- Job: seal the mouth of a sterile 1 L bottle against 0.14 bar.
- Below it (datum, z = 0): the bottle's flat rim, with a 30 mm bore.
- Above it: a flat flange, 34.4 mm in diameter, which doesn't turn. A skirt 28.8 mm in diameter and 4 mm long hangs from it into the bore.
- Around it: the cap's thread crests, 34.9 mm across.
- A cap on a 4.23 mm pitch thread draws the flange down with 2.4 N m. No other stop ends its travel.
- It must stay on the skirt by itself while the parts are lowered into the bottle.
- Touches the product; gamma sterilised; stored at -40 to +70 °C.
- Quantity: 20,000 a year.

Silicone stays elastic at -40 °C, withstands the gamma dose and may touch the product. A flat ring needs no mould, so it is die cut from 1.5 mm sheet.

The bore is 28.4 mm, so the ring stretches by 0.4 mm over the 28.8 mm skirt and stays there during assembly. The outside is 34.4 mm: it covers the flange and, once stretched, passes the cap's thread with a little under 0.1 mm a side. That leaves a 3 mm web, wide enough to cut cleanly and to lie flat.

I aim for a squeeze of 0.3 mm, or 20%, which leaves flange and rim 1.2 mm apart. At a 4.23 mm pitch that takes only 0.3 / 4.23 = 0.07 turn after contact, so the torque rises sharply and tells the operator to stop. The squeeze reached at 2.4 N m has to be tested.

The model, in OpenSCAD:

```openscad
// Gasket.

$fn = 96;

GASKET_T = 1.5;
GASKET_BORE = 28.4;
FLANGE_D = 34.4;
outer = FLANGE_D;
bore = GASKET_BORE;
height = GASKET_T;

linear_extrude(height = height)
    difference() {
        circle(d = outer);
        circle(d = bore);
    }
```
